A hollow robot joint needs the shaft that carries its motor's rotor. Positions run rearward from the front bearing's rear face.
- Gear input hub: −18.5 to −7
- Two 30 x 42 x 7 bearings: −7 to 0 and 36 to 43
- Magnet rotor, bore 51: 4.5 to 31.5, bonded
- Brake disc, free to slide a little: 43.5 to 53.8
- Encoder ring, bore 28: against a stop at 54.3

A tube of Ø22, which turns 120 times slower, passes through the middle and runs in a bush of Ø25 outside and 10 long at the rear end. Torque reaches about 4.8 N·m at up to 1,500 rpm. Gear hub and brake must be driven positively yet come off for service. A hundred are needed a year.

Torsion is no issue: in the Ø29 x 24 section 4.8 N·m gives about 2 MPa. The drive faces decide the material. Gear hub and brake each sit on Ø29 with one flat 0.7 mm deep, which leaves 1.8 mm of wall, or 1.3 mm over the rear bush. At peak torque the flat's edge sees roughly 63 MPa, so the shaft is 42CrMo4. The flats also let the brake disc float and slide off; the gear hub follows once its retaining compound is broken loose.

The diameters step down from the middle, so everything goes on from its own end. The rotor's seat is Ø50.95 for a bond line and ends at a Ø53.95 collar that sets its place. Ø33 shoulders locate the bearings. Their seats are ground to Ø30.01 for a light press.

The Ø24 bore clears the tube by 1 mm and opens to Ø25 for the bush. The shaft is 75.2 mm long and turned before grinding.

The part in CadQuery (millimetres):

```python
"""Motor shaft 32. z runs rearward as in the brief, whose zero, the front bearing's rear face, lies at z = 63.8."""

import cadquery as cq

BOND_GAP = 0.05
RING_GRIP = 0.02
LEAD_IN = 0.5
PLATE_T = 5
BALL_W = 7
BALL_LIP = 1.5
BUSH_L = 10
SHAFT_STEP = 1
FLAT_DEPTH = 0.7

spline = (110, 14, 100, 5)  # circular spline: outside, width, bolt circle, thread
cup = (81.3, 23.8, 89)  # flexspline: pitch circle, length below the spline, room in the housing
roller = (70, 100, 13)  # crossed roller bearing: bore, outside, width
shoulder_t = 3  # of the flange behind its inner ring, which bears the output screws' whole preload
shaft = (24, 30, 42)  # motor shaft: bore, bearing seat, bearing outside
stator = (85, 63, 23, 5.5, 2.2)  # outside, bore, stack, end winding, bare rim
rotor_bore = 51
nest = 3.5  # how far the bearing bosses reach into wave generator and brake
brake = (76, 68, 13, 1.7)  # outside, bolt circle, length, depth of its disc

z_shoulder = PLATE_T + roller[2]
z_boss = z_shoulder + shoulder_t
z_seat = z_boss + cup[1]
z_motor = z_seat + spline[1]
end_wall = BALL_W + BALL_LIP - nest
z_floor = z_motor + end_wall
z_stack = z_floor + 1 + stator[3]
z_shield = z_stack + stator[2] + stator[3] + 1
z_brake = z_shield + end_wall
z_encoder = z_brake + brake[2]
z_motor_ring = z_encoder + 0.3
z_shaft_end = z_encoder + 2.7
hub_d = shaft[1] - 1
ball_seat = shaft[1] + RING_GRIP / 2  # k5


def half_section(*corners):
    """A half section to revolve about Z, from corners (diameter, z) or (diameter, z, chamfer)."""
    spots = [cq.Vector(c[0] / 2, c[1]) for c in corners]
    points = []
    for k, corner in enumerate(corners):
        if len(corner) > 2:
            points += [spots[k] + (spots[n % len(spots)] - spots[k]).normalized() * corner[2] for n in (k - 1, k + 1)]
        else:
            points.append(spots[k])
    return cq.Workplane("XZ").polyline(points).close()


BUSH_D = 25  # ISO 3547
flat = hub_d / 2 - FLAT_DEPTH


def make_motor_shaft():
    bore, seat, shoulder = shaft[0], ball_seat, shaft[1] + 3
    front, rear, rotor = z_floor - BALL_W, z_shield + BALL_W, rotor_bore - BOND_GAP
    start, end, magnets = z_seat + 0.5, z_shaft_end, z_stack - 2
    ring, bush = hub_d - SHAFT_STEP, BUSH_D
    body = half_section(
        (bore, start), (hub_d, start, 0.3), (hub_d, front), (seat, front, 0.3), (seat, z_floor), (shoulder, z_floor), (shoulder, z_floor + 1),
        (rotor + 3, z_floor + 1, 0.3), (rotor + 3, magnets), (rotor, magnets), (rotor, z_shield - 1, LEAD_IN), (shoulder, z_shield - 1),
        (shoulder, z_shield), (seat, z_shield), (seat, rear, 0.3), (hub_d, rear), (hub_d, z_motor_ring), (ring, z_motor_ring),
        (ring, end, 0.3), (bush, end, 0.3), (bush, end - BUSH_L), (bore, end - BUSH_L),
    ).revolve(360, (0, 0, 0), (0, 1, 0))
    for low, high in ((start, front), (rear, end)):  # flats that drive wave generator and brake
        body = body.cut(cq.Workplane("XY", origin=(flat, 0, low)).box(5, hub_d, high - low, centered=(False, True, False)))
    return body


result = make_motor_shaft()
```
